- Three of these, 120 degrees apart, carry a roller conveyor above a robot's turntable. 300 a year.
- Datum: turntable axis, top of its plate (z = 0); x outward along the pillar's line.
- Foot: on a flat plate of radius 341, with M8 screws from below at x = 186, y = 0 and at x = 294, y = ±20.
- Head: under a flat sheet floor at z = 273, with M8 screws from above at x = 186, y = 0 and at x = 266, y = ±17.
- Two cables, 8 and 6 mm, must rise unseen from a 46 x 30 mm window in the plate at x = 226 to the sheet floor straight above.
- The area within x = 150 stays free for a hand.
- Load: 1.3 kN down, and 120 N sideways at the head.
- In full view, and scanners look past it, so it should be slim.

The cables ask for a hollow part and the screws for solid ends, which suits a cored casting. At 300 a year a sand pattern pays where a die would not. A356 casts well and takes threads.

The section is a 15 degree wedge with an upright inner face at x = 167. Its outer flank is hollowed to x = 261 at the waist and flares to about 335 at the foot, to reach the outer screws while staying on the plate.

Walls are 6 mm. Around the waist that is some 1,640 mm² of metal, so 1.3 kN gives under 1 MPa; the wall suits the casting, not the stress. The ends are 16 mm thick for the M8 threads and are faced after casting.

The pillar is cast on its side, so the inner face is crowned by 2 degrees for draft. The core is held through a 46 x 30 mm window in each end, and the cables use the same windows.

The part in build123d (millimetres):

```python
"""Pillar."""

import math
from build123d import *

TABLE_R = 341
PILLAR_IN, PILLAR_WAIST, PILLAR_WAIST_Z, PILLAR_FLARE, PILLAR_WEDGE = 167, 261, 155, 200, 15
PILLAR_H, PILLAR_WALL, PILLAR_END, PILLAR_EDGE, PILLAR_CROWN = 273, 6, 16, 3, 2
PILLAR_WINDOW, PILLAR_WINDOW_R = (46, 30), 226
PILLAR_FOOT, PILLAR_HEAD = [(186, 0), (294, 20), (294, -20)], [(186, 0), (266, 17), (266, -17)]
UP = (0, 0, 1)
HANGING = (Align.CENTER, Align.CENTER, Align.MAX)


def level(z):
    return Plane.XY.offset(z)


def holes(plane, points, d, depth):
    """Holes that start on the plane and go in against its normal."""
    with Locations(plane), Locations(*points):
        Cylinder(d / 2, depth, align=HANGING, mode=Mode.SUBTRACT)


def outline(plane, points, radius=0):
    """A closed sketch through the points, with rounded corners."""
    with BuildSketch(plane) as sketch:
        with BuildLine():
            Polyline(*points, close=True)
        make_face()
        if radius:
            fillet(sketch.vertices(), radius)
    return sketch.sketch


def wedge(inset, z):
    """A pillar in plan, open toward the rim. Its inner face is crowned for draft."""
    half, crown = math.radians(PILLAR_WEDGE / 2), math.tan(math.radians(PILLAR_CROWN))
    near, far = PILLAR_IN + inset, TABLE_R + 20
    width = [x * math.tan(half) - inset / math.cos(half) for x in (near, far)]
    corner = near + width[0] * crown
    width[0] += (corner - near) * math.tan(half)
    return outline(level(z), [(near, 0), (corner, -width[0]), (far, -width[1]), (far, width[1]), (corner, width[0])])


def pillar_body(inset, low, high):
    """x runs outward from the turntable's axis, z up from the foot."""
    with BuildPart() as body:
        with BuildSketch(Plane.XZ):
            with Locations((0, low)):
                Rectangle(TABLE_R + 10, high - low, align=Align.MIN)
            with Locations((PILLAR_WAIST + PILLAR_FLARE, PILLAR_WAIST_Z)):
                Circle(PILLAR_FLARE + inset, mode=Mode.SUBTRACT)
        revolve(axis=Axis.Z, revolution_arc=2 * PILLAR_WEDGE)
        add(body.part, rotation=(0, 0, -PILLAR_WEDGE), mode=Mode.REPLACE)
        extrude(wedge(inset, low), amount=high - low, dir=UP, mode=Mode.INTERSECT)
        upright = [e for e in body.edges() if e.bounding_box().size.Z > 1 and abs(e.center().Y) > 1]
        ends = [e for e in body.edges() if e.bounding_box().size.Z < 1]
        fillet(upright + ends if inset else upright, PILLAR_EDGE)
    return body.part


def pillar_window(z):
    with BuildSketch(level(z)) as sketch:
        with Locations((PILLAR_WINDOW_R, 0)):
            SlotOverall(*PILLAR_WINDOW)
    return sketch.sketch


def pillar_core(prints):
    with BuildPart() as core:
        add(pillar_body(PILLAR_WALL, PILLAR_END, PILLAR_H - PILLAR_END))
        extrude(pillar_window(-prints), amount=PILLAR_H + 2 * prints, dir=UP)
    return core.part


with BuildPart() as pillar:
    add(pillar_body(0, 0, PILLAR_H))
    add(pillar_core(1), mode=Mode.SUBTRACT)
    holes(level(PILLAR_END), PILLAR_FOOT, 8, PILLAR_END)  # M8
    holes(level(PILLAR_H), PILLAR_HEAD, 8, PILLAR_END)  # M8

result = pillar.part
```
